Needed: 200 a year of a support that stands under the middle of a heated manifold block, between it and the cool nozzle plate.

- It takes the push of the moulding machine's nozzle, 20 kN, down its axis.
- Block and plate are 22 mm apart, and their faces are flat and parallel.
- A 6 mm m6 dowel runs along the axis from the block into the plate. The support is located by this dowel and must stay on it while the block is handled.
- The plate should see no more than 100 MPa.
- The block is at 250 °C and the plate at 50 °C. Heat lost through the support should stay below 35 W.

A solid post would carry 20 kN easily; the heat is the harder limit. Even in titanium grade 5, a 30 mm post 22 high with a 6 mm hole passes about 43 W at 200 K.

So I turn a cup into the end on the nozzle plate, 22 mm wide and 12 deep. The load then runs through a 4 mm rim, and the loss falls to about 27 W. Outside its 0.5 mm chamfer the rim still bears on 280 mm2, which gives 71 MPa on the plate.

The 10 mm left at the block's end is full width apart from the 6 mm hole, and that length grips the dowel. Both ends are ground to bring the height to 22 mm. It is a round part with one bore and one recess, so turning from bar suits it.

The part in CadQuery (millimetres):

```python
"""Centre support."""

import cadquery as cq

STAND_OFF = 22
SUPPORT_D = 30
EDGE = 0.5
CUP_D, CUP_DEPTH = 22, 12  # a thin rim passes little heat
DOWEL_D = 6

support = (
    cq.Workplane("XY")
    .circle(SUPPORT_D / 2)
    .extrude(STAND_OFF)
    .faces(">Z")
    .edges()
    .chamfer(EDGE)
    .faces(">Z")
    .workplane(origin=(0, 0, STAND_OFF))
    .cboreHole(DOWEL_D, CUP_D, CUP_DEPTH)
)

result = support
```
